The copper neck of a welding torch is soft after brazing, but its front end has to take a screwed-in gas diffuser that is changed again and again. Design the threaded end that is brazed into the neck; 1,000 a year. The neck is a tube, 10 mm outside and 6 mm inside, counterbored 8 mm wide and 4.5 mm deep. A braided sleeve with a 10 mm bore slides over neck and end piece. The diffuser has an M8 x 1 thread, 8 mm long, and a shoulder that must press on the end piece's face. That face lies 15 mm ahead of the neck's end, flush with a ceramic washer of 10.2 mm bore. Up to 300 A, shielding gas and a 4 mm wire liner pass through.

A thread that is used often needs harder metal than annealed copper. Brass C360 keeps a thread, brazes well with silver and conducts, so the socket is turned, drilled and tapped off the bar.

The body is 10 mm across, flush with the neck, so that sleeve and washer slide over it. A spigot, 7.9 mm across and 4 mm long, enters the counterbore. That leaves 0.05 mm all round for the solder and 0.5 mm at the bottom, so the shoulder seats on the neck's end. From there the body is 15 mm long, to bring its face level with the washer.

The thread is 10 mm deep for a diffuser of 8 mm, which lets the shoulder close on the face. Round the thread 1 mm of wall remains: 28 mm², or 11 A/mm² at 300 A, over a short length. The 6 mm bore carries on the neck's own and leaves 16 mm² round the liner for gas.

CAD program (CadQuery, mm):

```python
"""Diffuser socket. z points forward, and z = 0 lies 12 ahead of the neck's end: the shoulder is at z = -12, the threaded face at z = 3."""

import math
import cadquery as cq

NECK = (10, 2, 10, -12)
NECK_FACE, SOCKET_SPIGOT = 3, (8, 4)  # a brass socket is brazed into the conductor's end, since soft copper doesn't keep a thread
DIFFUSER_THREAD = (8, 1, 8)
BORE = 6
EDGE = 0.3


def tapped(d, depth, pitch):
    """The room of a tapped hole that begins at z = 0 and goes down, with the drill's tip below the thread."""
    r, core = d / 2, (d - pitch) / 2
    drill_depth = depth + 2.5 * pitch
    tip = drill_depth + core * math.tan(math.radians(20))
    return (
        cq.Workplane("XZ")
        .polyline([(0, 0), (r, 0), (r, -depth), (core, -depth), (core, -drill_depth), (0, -tip)])
        .close()
        .revolve(360, (0, 0, 0), (0, 1, 0))
    )


neck = (
    cq.Workplane("XY", origin=(0, 0, NECK[3]))
    .circle(NECK[0] / 2)
    .extrude(NECK_FACE - NECK[3])
    .edges("%CIRCLE")
    .chamfer(EDGE)
)
spigot = (
    cq.Workplane("XY", origin=(0, 0, NECK[3] - SOCKET_SPIGOT[1]))
    .circle((SOCKET_SPIGOT[0] - 0.1) / 2)
    .extrude(SOCKET_SPIGOT[1])
)

socket = (
    neck.union(spigot)
    .faces(">Z").workplane()
    .hole(BORE)
    .faces("<Z").edges()
    .chamfer(EDGE)
)

thread = tapped(DIFFUSER_THREAD[0], DIFFUSER_THREAD[2] + 2, DIFFUSER_THREAD[1])
result = socket.cut(thread.translate((0, 0, NECK_FACE)))
```
